The largest facet on the black plastic band of a hand-held puzzle needs a brushed-metal look, with an even black border all round. The facet is flat and four-sided: two parallel sides of 36.3 and 7.4 mm lie 12.5 mm apart, and the corners at the ends of the long one measure 98° and 22°, with the 98° one on the left when the facet is seen from outside with its long side at the bottom. Its rims are rounded, which takes up to 0.6 mm off the flat, fingers rub over it at every turn, and 100 a year are wanted.

Fingers would wear paint at the rims, so the metal look comes from self-adhesive PET film with a brushed metallised coat, 0.2 mm thick. At 100 a year it is laser-cut, which needs no punching die.

The outline follows the facet, set in by 0.7 mm. That gives the even border and keeps the whole edge on the flat, just clear of the rounding, where it would lift.

The 22° corner is the difficult one. Cut sharp, it would be a thin tip that peels at the first touch. All corners therefore have a 0.6 mm radius, which makes this tip about 1.2 mm wide. It ends some 6 mm short of the facet's corner, so the black border is wider there.

The part in CadQuery (millimetres):

```python
"""Sticker 1, with its metallised side facing +Z."""

from math import asin, radians, sqrt, tan
import cadquery as cq

EDGE = 50
BAND = 12  # height of the band, with half a gap above and below
GAP = 0.2  # between the flat faces that slide
FILM = 0.2
PHI = (1 + sqrt(5)) / 2
INRADIUS = EDGE * PHI**2 / sqrt(12)
DECK = (BAND - GAP) / 2  # from the middle of the band to its upper or lower face

inset, corner = 0.7, 0.6

# The facet is the strip of a triangular face between the two decks.
# Its sides run together at a corner of the solid, here the origin.
TIP = INRADIUS / PHI**3  # height of that corner from the middle of the band
LEAN = sqrt(8) / 3  # height gained per length up the face
shallow = asin(2 * TIP / LEAN / EDGE)
steep = shallow + radians(60)
near = (TIP - DECK) / LEAN
far = (TIP + DECK) / LEAN
points = [
    (near / tan(steep), -near),
    (far / tan(steep), -far),
    (far / tan(shallow), -far),
    (near / tan(shallow), -near),
]
face = cq.Face.makeFromWires(cq.Wire.makePolygon([cq.Vector(x, y, 0) for x, y in points], close=True))

sticker = (
    cq.Workplane("XY")
    .polyline(points)
    .close()
    .offset2D(-(inset + corner), "intersection")
    .offset2D(corner, "arc")
    .extrude(FILM)
    .translate(face.Center() * -1)
)

result = sticker
```
